A coloured skirt closes the bottom of a bench autosampler and gives its case a curved lower line. Datum: x rearward from the front face, y left from the middle, z up from the bench, in mm.
- A steel pan sits in it: underside z 9.5, sides y ±153.35, outer bend radius 3.
- The case above is flush at y ±155. Its lower edge lies at z 22.4 on the left. On the right it runs at z 55.4 to x 390, then slopes to z 22.4 at x 443, with those corners rounded to 80 and 115.
- The front bezel ends at x 23, the case at x 480.
- Four 20 mm feet, 8 high, at x 60/440, y ±125, carry 26 kg.
- M3 screws pass at x 31.5/409/469.5, y ±100, and x 254/286, y −2/40.
- A 13 mm elbow passes at (372, −45).
- Plugs for 10 mm holes: right side, x 336.5/363, z 35.5.
- Wiped with ethanol. 200 a year.

This is a visible skirt that is also clamped between feet and pan. One folded channel of 1.5 mm DC01 does both, and powder coat gives the colour and covers the cut edges.

The floor fills the height from the feet at z 8 to the pan at z 9.5. Each foot presses 26 x 9.81/4 = 64 N straight through it into the pan, so the sheet is squeezed and hardly bent. Its inside bend radius is 1.5 mm, smaller than the pan's 3 mm outside, so the two floors meet flat.

The left wall stops at z 22. The right one follows the case's curve from z 55 down to 22, cut by the laser before folding. Both leave a 0.4 mm seam under the case, and the front edge leaves the same behind the bezel.

Fourteen 3.4 mm holes pass the foot and floor screws, so the plinth needs no threads of its own. The elbow's hole is 18 mm, 2.5 mm clear all round.

CAD program (OpenSCAD, mm):

```openscad
// Plinth.

$fn = 96;
eps = 0.01;

T = 1.5;  // the sheet; it bends at an inside radius of one thickness
THICK = 2;
DEPTH = 480;
HALF = 155;
FOOT = 8;
BEZEL = 23;
SEAM = 0.4;
INNER = HALF - T;
FLOOR = FOOT + 2 * T;
WAVE_HIGH = 55;
WAVE_LOW = 22;
WAVE_FROM = 390;
WAVE_TO = 443;
WAVE_RADII = [80, 115];
SCREW_X = [for (i = [0:4]) 31.5 + 110 * i];
M3_HOLE = 3.4;
PLUG_X = [336.5, 363];
PLUG_Z = 35.5;
PLUG_HOLE = 10;
BULKHEAD_X = 398;
VALVE_BACK = -36;
VALVE_X = 270;
VALVE_Y = -50;
GEAR_FACE = -80;

LEAK_OUTLET = [372, -45, FLOOR + 2.5];  // on the elbow's axis, at the height from which its hole is cut down
FEET = [for (x = [60, 440], y = [-125, 125]) [x, y]];
UNDER_FRONT = [for (y = [-100, 100]) [SCREW_X[0], y]];
UNDER_BULKHEAD = [for (y = [-100, 100]) [BULKHEAD_X + 11, y]];
UNDER_REAR = [for (y = [-100, 100]) [SCREW_X[4] - 2, y]];
BRACKET_Y = [VALVE_Y - VALVE_BACK, VALVE_Y - GEAR_FACE - THICK];
UNDER_VALVE = [for (y = BRACKET_Y, x = [-16, 16]) [VALVE_X + x, y + 12]];
FLOOR_SCREWS = concat(UNDER_FRONT, UNDER_BULKHEAD, UNDER_REAR, UNDER_VALVE);

function arc(centre, r, from, to, steps = 32) =
    [for (i = [0:steps])
        let (a = from + (to - from) * i / steps)
        centre + r * [cos(a), sin(a)]];

// A trough's section with rounded lower corners, inset from the plinth's outside.
module trough(inset, r, top) {
    half = HALF - inset;
    hull() {
        for (side = [-1, 1])
            translate([side * (half - r), FOOT + inset + r])
                circle(r);
        translate([-half, top - 1])
            square([2 * half, 1]);
    }
}

// The floor and its two low sides, folded from one sheet.
module tray() {
    translate([BEZEL + SEAM, 0, 0])
        rotate([90, 0, 90])
            linear_extrude(DEPTH - BEZEL - SEAM)
                difference() {
                    trough(0, 2 * T, WAVE_LOW);
                    trough(T, T, WAVE_LOW + 1);
                }
}

// The right wall, from the top of its bend up to the curved edge.
module wave() {
    slope = atan((WAVE_HIGH - WAVE_LOW) / (WAVE_TO - WAVE_FROM));
    crest = [WAVE_FROM - WAVE_RADII[0] * tan(slope / 2), WAVE_HIGH - WAVE_RADII[0]];
    hollow = [WAVE_TO + WAVE_RADII[1] * tan(slope / 2), WAVE_LOW + WAVE_RADII[1]];
    translate([0, -INNER, 0])
        rotate([90, 0, 0])
            linear_extrude(T)
                polygon(concat(
                    [[DEPTH, FLOOR], [BEZEL + SEAM, FLOOR], [BEZEL + SEAM, WAVE_HIGH]],
                    arc(crest, WAVE_RADII[0], 90, 90 - slope),
                    arc(hollow, WAVE_RADII[1], 270 - slope, 270),
                    [[DEPTH, WAVE_LOW]]
                ));
}

module outlet_hole() {
    translate(LEAK_OUTLET - [0, 0, 10])
        cylinder(d = 18, h = 10);
}

difference() {
    union() {
        tray();
        wave();
    }
    for (x = PLUG_X)
        translate([x, -HALF - eps, PLUG_Z])
            rotate([-90, 0, 0])
                cylinder(d = PLUG_HOLE, h = 6);
    for (place = concat(FEET, FLOOR_SCREWS))
        translate([place[0], place[1], FOOT - eps])
            cylinder(d = M3_HOLE, h = 6);
    outlet_hole();
}
```
